Each of a floor robot's two drive wheels needs a rigid hub, 200,000 a year, to carry a soft tread 65 mm across and 16 wide with 2 mm blocks; it bears 14 N and up to 0.6 N m among hair and grit. Measured outboard from the tread's middle plane, the drive shaft, 7.9 mm round with two flats 6 mm apart, runs from +4.5, where its 8.1 mm round bearing seat ends, to -4 mm, narrows by 0.7° a side on the way and has a 2.3 mm pilot hole in its end. A bearing's inner ring, 10.6 mm across, ends at +4.5 and must be the only thing the hub touches there, since the 19.6 mm housing round it stands still, and the gear case's face lies at +9.

The tread must not creep at 0.6 N m, so it is TPE moulded over the hub. ABS suits that, as TPE grades bond to it, and a bead 0.5 mm high round the rim locks the tread sideways. A 56 mm rim leaves 2.5 mm of rubber under the blocks.

The hub is a cup that opens toward the gear case. Its 2 mm face closes the inboard side, and its rim reaches over the bearing housing to 1.5 mm from the case, which leaves hair little way in. Six 1.4 mm spokes stop at +1 mm, 3.5 short of the housing.

The centre boss is 10.4 mm across at its tip, to meet the inner ring alone. The bore has 0.075 mm of play a side, and a boss as wide as the ring could stand that far past the ring's edge; this one is 0.1 mm a side smaller and stays within it. Its bore has flats 6.15 mm apart near the mouth, which take the torque, and narrows with the shaft.

One screw, sunk in the face, pulls the hub against the ring through 1.3 mm of plastic. The shaft is 8.5 mm long from its bearing seat, which ends flush with the ring, so in a plain bore of the same length the hub could come to rest on the shaft and leave the ring loose. The bore therefore goes 0.2 mm deeper, to -4.2, and its mouth opens to 8.4 mm round for the first 0.2 mm, clear of the seat. The injection mould parts at the bead, so flash and gate end up under the tread.

CAD program (CadQuery, mm):

```python
"""Wheel hub."""

import cadquery as cq

WALL, THIN = 2, 1.3  # the hub's face; the plastic under its screw
ROOM = 0.2  # keeps the hub off the shaft's end and seat, so that the screw pulls it against the ring
DRAFT, DEEP = 1, 0.7  # degrees: usual; on boss and bore
LARGE = 2.9
TYRE_W = 16
TRACK = 202
RIM_D = 56
CASE_X = 110


def level(z):
    return cq.Workplane("XY", origin=(0, 0, z))


BEARING, BEARING_RACE, BEARING_Z = (8, 16, 5), 10.6, -4.5  # 688
AXLE_END = -13
AXLE_FLATS = 6
HUB_Z = TRACK / 2 - CASE_X  # the tyre's middle, from the case

r, half, floor = RIM_D / 2, TYRE_W / 2, AXLE_END - HUB_Z - ROOM
face, seat = WALL - half, BEARING_Z - HUB_Z

hub = (
    cq.Workplane("XZ")
    .polyline([(0, -half), (19.5, -half), (19.5, 0.4 - half), (20.5, 0.4 - half), (20.5, -half), (r - 0.15, -half), (r, -1.2), (r + 0.5, -0.6), (r + 0.5, 0.6), (r, 1.2),
               (r - 0.15, half - 0.5), (r - 1.7, half - 0.5), (r - 1.95, face), (0, face)])
    .close()
    .revolve(360, (0, 0, 0), (0, 1, 0))
)

# stays on the inner ring for all the bore's play
boss = level(seat).circle((BEARING_RACE - 0.2) / 2).extrude(face - seat, taper=-DEEP)
hub = hub.union(boss)

# spokes
inner, outer = 4.8, r - 1.2
spokes = (
    level(face)
    .polarArray((inner + outer) / 2, 30, 360, 6)
    .rect(outer - inner, 1.4)
    .extrude(1 - face, taper=DRAFT)
)
hub = hub.union(spokes)

bore = (
    level(seat).circle((BEARING[0] + 0.05) / 2).extrude(floor - seat, taper=DEEP)
    .intersect(level(seat).rect(10, AXLE_FLATS + 0.15).extrude(floor - seat, taper=DEEP))
)
hub = (
    hub.cut(bore)
    .cut(level(seat).circle((BEARING[0] + 0.4) / 2).extrude(-ROOM, taper=DRAFT))  # clears the shaft's bearing seat
    .cut(level(-half).circle(6.2 / 2).extrude(floor - THIN + half, taper=DRAFT))
    .cut(level(floor - THIN).circle((LARGE + 0.3) / 2).extrude(THIN, taper=DRAFT))
)

result = hub
```
